This link joins a robot's rolling forearm drive to its wrist, and a cable bundle of about 20 mm runs through it. From its rear face, it must take a hub of 138 mm there (register 104 × 4 mm, twelve M5 threads on a 128 mm circle, a 5 mm pin at 59 mm radius), and fit a wrist socket of 94 mm bore from 166 to 192 mm, with eight M6 threads on a 76 mm circle beyond its end, a 5 mm pin at 38 mm radius, opposite the first, and four radial M5 screws at 179 mm. Hoses are fixed on top by M6 screws at 62 and 146 mm. A 5 mm gauge key meets the rear rim opposite the rear pin. A crash into the robot's stops bends it with up to 1,300 N m. It works in dusty shops; 150 are needed yearly.

Strength is no problem. A tube of 109 mm with a 6 mm wall has a section modulus of 47,400 mm³, so 1,300 N m gives 27 MPa. The wall is what sand casting fills reliably, and the large diameter gives stiffness for little weight.

A356 is cast lying, round one core, and heat treated. One casting can flare to 141 mm at the rear for the twelve screws, which go in from outside through scallops, and form a thick spigot at the front.

The spigot has a 58 mm bore, wide enough for the cables. Eight M6 screws pass 36 mm through it from inside the tube and draw its end against the wrist, so no joint flange shows outside. Small pads give the hose screws more thread than the bare wall. Both ends are milled, with the spigot 0.04 mm under its bore.

The model, in CadQuery:

```python
"""Forearm tube. z = 0 is the drive's output face: the tube's rear face lies at z = -18, and its front end at z = -210. Its top is +Y, and the rear pin lies on -X."""

import math
import cadquery as cq

FOREARM = 635
PLAY = 0.04
LEAD_IN = 0.5
DOWEL = (5, 10)
ZERO = 5  # each axis has two holes or two notches of this size, one in each link: a gauge pin or key through both masters its encoder
DRILL_POINT = 140
PITCH = {5: 0.8, 6: 1}
TAP_DRILL = {5: 4.2}
CLEARANCE = {5: 5.5, 6: 6.6}
J4_OUTPUT_X = -203
TUBE_D, TUBE_WALL, TUBE_ROOT, TUBE_FLARE, TUBE_FLARE_D = 109, 6, -18, 24, 141
NECK_X, SPIGOT_D, SPIGOT_LENGTH, SPIGOT_BORE = 248, 94, 26, 58  # NECK_X: where the wrist socket begins, from the wrist centre
NECK_RING = (76, 8, 6, 22.5)
NECK_GRIP = 36
TUBE_END = NECK_X - FOREARM - J4_OUTPUT_X
ROOT_RING, ROOT_GRIP, MOUNT_Z, MOUNT_D = (128, 12, 5, 15), 6, 58, 18
MOUNT_SPOTS = [(-80, 0), (-164, 0)]


def level(z):
    return cq.Workplane("XY", origin=(0, 0, z))


def ring(z, pattern):
    """A workplane at z with the points of a bolt ring."""
    circle, count, thread, first = pattern
    return level(z).polarArray(circle / 2, first, 360, count)


def blind_hole(d, depth, drill, drill_depth):
    """The cut of a tapped or reamed hole, down from the origin, with the drill's point under it."""
    point = drill / 2 / math.tan(math.radians(DRILL_POINT / 2))
    return (
        cq.Workplane("XZ")
        .polyline([(0, 0), (d / 2, 0), (d / 2, -depth), (drill / 2, -depth), (drill / 2, -drill_depth), (0, -drill_depth - point)])
        .close()
        .revolve(360, (0, 0), (0, 1))
    )


# Outside: flare, tube and spigot
r, tip = (SPIGOT_D - PLAY) / 2, TUBE_END - SPIGOT_LENGTH
tube = (
    cq.Workplane("XZ")
    .polyline([
        (0, TUBE_ROOT), (TUBE_FLARE_D / 2, TUBE_ROOT), (TUBE_FLARE_D / 2, TUBE_ROOT - 3), (TUBE_D / 2, TUBE_ROOT - TUBE_FLARE),
        (TUBE_D / 2, TUBE_END), (r, TUBE_END), (r, tip + 1), (r - 1, tip), (0, tip),
    ])
    .close()
    .revolve(360, (0, 0), (0, 1))
    .edges(cq.selectors.NearestToPointSelector((0, 0, TUBE_ROOT - TUBE_FLARE)))
    .fillet(20)
)

# Mount bosses on top
bosses = (
    cq.Workplane("ZX", origin=(0, MOUNT_Z - 8, 0))
    .pushPoints(MOUNT_SPOTS)
    .circle((MOUNT_D + 2) / 2)
    .extrude(8, taper=10)
)
tube = (
    tube.union(bosses)
    .edges(cq.selectors.BoxSelector((-12, 52, -180), (12, 55, -60)))
    .fillet(2)
)

# Inside: core, head face, spigot bore and root seat
head_face = tip + NECK_GRIP
core = (
    level(head_face + 3)
    .circle(TUBE_D / 2 - TUBE_WALL)
    .extrude(TUBE_ROOT - head_face - 3)
    .faces("<Z").edges()
    .fillet(4)
)
tube = (
    tube.cut(core)
    .cut(level(head_face).circle(45).extrude(5))
    .cut(level(tip).circle(SPIGOT_BORE / 2).extrude(NECK_GRIP + 1))
    .cut(level(TUBE_ROOT).circle(52).extrude(-5))
    .faces(">Z").edges(cq.selectors.RadiusNthSelector(0))
    .chamfer(LEAD_IN)
)

# Root: screw holes with scallops, dowel and zero notch
dowel = blind_hole(DOWEL[0], DOWEL[1] / 2, DOWEL[0] - 0.2, DOWEL[1] / 2 + 2)
tube = (
    tube.cut(ring(TUBE_ROOT, ROOT_RING).circle(CLEARANCE[5] / 2).extrude(-ROOT_GRIP - 1))
    .cut(ring(TUBE_ROOT - ROOT_GRIP, ROOT_RING).circle(9.5 / 2).extrude(-14))
    .cut(dowel.translate((-59, 0, TUBE_ROOT)))
    .cut(level(TUBE_ROOT).center(74, 0).slot2D(16, ZERO).extrude(-6))
)

# Mount taps, through the wall
tube = tube.cut(
    cq.Workplane("ZX", origin=(0, MOUNT_Z, 0))
    .pushPoints(MOUNT_SPOTS)
    .circle(6 / 2)
    .extrude(-14 - 2 * PITCH[6])
)

# Spigot: screw holes, dowel and radial taps
tube = (
    tube.cut(ring(tip, NECK_RING).circle(CLEARANCE[6] / 2).extrude(NECK_GRIP + 1))
    .cut(dowel.rotate((0, 0, 0), (1, 0, 0), 180).translate((NECK_RING[0] / 2, 0, tip)))
)
spigot_tap = (
    blind_hole(5, 11, TAP_DRILL[5], 11 + 3 * PITCH[5])
    .rotate((0, 0, 0), (0, 1, 0), 90)
    .translate((SPIGOT_D / 2, 0, TUBE_END - SPIGOT_LENGTH / 2))
)
for angle in (0, 90, 180, 270):
    tube = tube.cut(spigot_tap.rotate((0, 0, 0), (0, 0, 1), angle))

result = tube
```
